This housing carries a robot's wrist. Its origin is where the forearm's axis x meets the swing axis y. At x = -251 it bolts to a reducer with a Ø208 spigot and 24 M8 threads on Ø184. A bearing cartridge enters there along x: flange Ø124 x 9.5, body Ø98 as far as -205 and Ø92 on to -64. At y = -68 it carries a second reducer with a Ø108 spigot and M10 threads on Ø190; the swinging housing lets a driver reach these only within 30° of straight up and down. From y = 68 another cartridge enters, Ø80 down to 55 and Ø56 beyond. Four M5 screws hold each cartridge, on Ø110 and Ø66 in that order. A dowel clocks each reducer: Ø8 on Ø166 at the top of the first, Ø10 on Ø190 at the +x side of the second. Mitre gears run in grease where the axes cross. Either reducer can peak at 4.5 kNm. It's splashed (IP67), and 600 are needed yearly.

Two crossing hollow barrels with a flange on each suit a sand casting. I use ductile iron, cast flange up, with cores for both bores, and mill it from three sides so that the axes meet squarely.

A neck of Ø128 joins the rear flange to the centre. Its bore is about Ø100, which gives a modulus of 129,000 mm³ and 35 MPa at 4.5 kNm.

The rear flange is Ø238 and 32 thick. Its 24 M8 are counterbored 9 deep from the neck's side, and hold 24 x 28 kN x 0.15 x 0.092 m = 9.3 kNm.

The side disc is Ø230. Ten M10 hold it, five above and five below at 12.5° steps, because a driver gets in nowhere else. They carry 6.4 kNm.

The gear room is closed but for the cartridges and the reducers, with one threaded grease outlet. The side cartridge's two M5 holes nearer the neck break into it after 11 mm, and the other two end 0.7 mm short of its cored face, so all four screws go in with sealant. Two shallow flats on the neck take rubber bumpers.

The model, in CadQuery:

```python
"""Wrist body."""

import math
import cadquery as cq

FOREARM = 1705
STOCK = 3  # on the machined faces of castings, and the depth of their spot faces
LEAD = 0.8  # lead-in of milled seats
POINT = 0.3  # a drill's point over its diameter
METRIC = {5: (0.8, 5.5, 9.5), 6: (1, 6.6, 11), 8: (1.25, 9, 14.5), 10: (1.5, 11, 17.5)}  # pitch, clear, sink
SIDES = (-1, 1)  # right, left


def polar(r, angle):
    return r * math.cos(math.radians(angle)), r * math.sin(math.radians(angle))


def outline(points):
    """A sketch through corners (u, v) or (u, v, radius)."""
    sketch = cq.Sketch().polygon([p[:2] for p in points + points[:1]])
    for u, v, radius in (p for p in points if len(p) > 2):
        sketch = sketch.reset().vertices(cq.selectors.NearestToPointSelector((u, v, 0))).fillet(radius)
    return sketch.reset()


def revolved(plane, profile):
    """Revolves corners (diameter, height) or (diameter, height, radius) about the x axis of the plane."""
    section = outline([(h, d / 2, *radius) for d, h, *radius in profile])
    return cq.Workplane(plane).placeSketch(section).revolve(360, (0, 0, 0), (1, 0, 0))


def bored(d, bottom, top):
    """The corners of a milled seat, with the lead-in at its top."""
    return [(d, bottom), (d, top - math.copysign(LEAD, top - bottom)), (d + 2 * LEAD, top)]


def tapped(size, thread):
    """The cutter of a blind tapped hole, pointing down."""
    pitch = METRIC[size][0]
    d, depth = round(size - pitch + 0.04, 1), thread + math.ceil(3 * pitch)
    return revolved("ZX", [(0, 0), (size, 0), (size, -thread), (d, -thread), (d, -depth), (0, -depth - POINT * d)]).val()


def dowelled(d):
    """The reamed hole for one half of the dowel that clocks a flange."""
    depth = d + 2
    return revolved("ZX", [(0, 0), (d, 0), (d, -depth), (0, -depth - POINT * d)]).val()


FOREARM_END = 1367
J4_CARRIER = 208
J4_OUTPUT = 87
J4_OUTPUT_CIRCLE = 184
J4_DOWEL, J4_DOWEL_CIRCLE = 8, 166
WRIST_BACK = FOREARM_END + J4_OUTPUT - FOREARM
WRIST_FLANGE, WRIST_FLANGE_FRONT, NECK, NECK_BORE = 238, -219, 128, 98
DISC, DISC_FACE, DISC_BACK, DISC_PILOT, DISC_CIRCLE = 230, -68, -46, 108, 190
DISC_ANGLES = [side + 12.5 * k for side in (0, 180) for k in range(-2, 3)]  # where a driver passes the swing housing's gear case
DISC_DOWEL = 10
NECK_FLANGE, NECK_FLANGE_THICK, NECK_CIRCLE = 124, 10, 110
CARTRIDGE = 80
CARTRIDGE_NOSE = 56
CARTRIDGE_STEP = 55
CARTRIDGE_CIRCLE = 66
WRIST_BOLT_SUNK, BUMPER_SEAT, BUMPER = 9, 61, (-196, -146)


def wrist_body_casting():
    body = revolved("XY", [(0, WRIST_BACK - STOCK), (198, WRIST_BACK - STOCK), (200, WRIST_BACK - 4 - STOCK),
                           (WRIST_FLANGE, WRIST_BACK - 4 - STOCK), (WRIST_FLANGE, -229, 3), (212, WRIST_FLANGE_FRONT, 3),
                           (NECK, WRIST_FLANGE_FRONT, 9), (NECK, -2), (0, -2)])
    body = body.union(revolved("YX", [(0, DISC_FACE - STOCK), (DISC - 2, DISC_FACE - STOCK), (DISC, DISC_BACK, 4), (140, DISC_BACK, 8),
                                      (138, 65, 12), (106, 66.5), (104, 68 + STOCK), (0, 68 + STOCK)]))
    pad = cq.Workplane("XY").box(20, 21, 84).edges("|Y").fillet(4)
    bumper = cq.Workplane("XY").box(BUMPER[1] - BUMPER[0] + 4, 60, 70 - BUMPER_SEAT).edges("|Z").fillet(4)
    for s in SIDES:
        body = body.union(pad.translate((-240, s * 110.5, 0)))
        body = body.cut(bumper.translate(((BUMPER[0] + BUMPER[1]) / 2, 0, s * (BUMPER_SEAT + 70) / 2)))
    body = body.cut(revolved("XY", [(0, -270), (114, -270), (114, WRIST_BACK + 8), (NECK_BORE - 6, WRIST_BACK + 8),
                                    (NECK_BORE - 6, -210), (NECK_BORE + 2, -210), (NECK_BORE + 2, -5), (0, -5)]))
    body = body.cut(revolved("YX", [(0, -80), (DISC_PILOT - 6, -80), (DISC_PILOT - 6, -57), (108, -54), (108, 35, 12), (0, 35)]))
    return body.cut(revolved("YX", [(0, 30), (50, 30), (50, CARTRIDGE_STEP + 2), (CARTRIDGE - 6, CARTRIDGE_STEP + 2), (CARTRIDGE - 6, 80), (0, 80)]))


def on(body, plane, origin):
    return body.copyWorkplane(cq.Workplane(plane, origin=origin))


body = wrist_body_casting()

# machined faces and seats
neck_seat = WRIST_BACK + NECK_FLANGE_THICK
body = body.cut(revolved("XY", [(0, -208), *bored(NECK_BORE, -208, neck_seat), *bored(NECK_FLANGE + 1, neck_seat, WRIST_BACK),
                                *bored(J4_CARRIER, WRIST_BACK, WRIST_BACK - 4), (WRIST_FLANGE + 6, WRIST_BACK - 4),
                                (WRIST_FLANGE + 6, WRIST_BACK - 5 - STOCK), (0, WRIST_BACK - 5 - STOCK)]))
body = body.cut(revolved("YX", [(0, DISC_FACE + 8), *bored(DISC_PILOT, DISC_FACE + 8, DISC_FACE), (DISC + 6, DISC_FACE),
                                (DISC + 6, DISC_FACE - STOCK - 1), (0, DISC_FACE - STOCK - 1)]))
body = body.cut(revolved("YX", [(0, 33), *bored(CARTRIDGE_NOSE, 33, CARTRIDGE_STEP), *bored(CARTRIDGE, CARTRIDGE_STEP, 68),
                                (112, 68), (112, 68 + STOCK + 1), (0, 68 + STOCK + 1)]))

# flange bolts
pitch, clear, sink = METRIC[8]
body = (on(body, "YZ", (WRIST_FLANGE_FRONT, 0, 0)).polarArray(J4_OUTPUT_CIRCLE / 2, 7.5, 360, 24)
        .cboreHole(clear, sink, WRIST_BOLT_SUNK, WRIST_FLANGE_FRONT - WRIST_BACK + 1))
pitch, clear, sink = METRIC[10]
body = (on(body, "ZX", (0, DISC_BACK, 0)).pushPoints([polar(DISC_CIRCLE / 2, a) for a in DISC_ANGLES])
        .cboreHole(clear, sink, STOCK, DISC_BACK - DISC_FACE + 1))

# taps of the neck flange and the cartridge
neck_tap, cartridge_tap = tapped(5, 12), tapped(5, 15)
body = (on(body, "ZY", (neck_seat, 0, 0)).polarArray(NECK_CIRCLE / 2, 45, 360, 4)
        .cutEach(lambda loc: neck_tap.moved(loc), True))
body = (on(body, "ZX", (0, CARTRIDGE_STEP, 0)).polarArray(CARTRIDGE_CIRCLE / 2, 45, 360, 4)
        .cutEach(lambda loc: cartridge_tap.moved(loc), True))

# dowels
j4_dowel, disc_dowel = dowelled(J4_DOWEL), dowelled(DISC_DOWEL)
body = (on(body, "ZY", (WRIST_BACK, 0, 0)).pushPoints([(J4_DOWEL_CIRCLE / 2, 0)])
        .cutEach(lambda loc: j4_dowel.moved(loc), True))
body = (on(body, "XZ", (0, DISC_FACE, 0)).pushPoints([(DISC_CIRCLE / 2, 0)])
        .cutEach(lambda loc: disc_dowel.moved(loc), True))

# outlet
body = on(body, "XY", (0, 0, 70)).pushPoints([(0, 0)]).hole(10, 17)

# taps of the side pads
side_tap = tapped(6, 10)
for s in SIDES:
    side = cq.Plane(origin=(-240, s * 121, 0), xDir=(0, 0, 1), normal=(0, s, 0))
    body = (body.copyWorkplane(cq.Workplane(side)).pushPoints([(-30, 0), (30, 0)])
            .cutEach(lambda loc: side_tap.moved(loc), True))

result = body
```
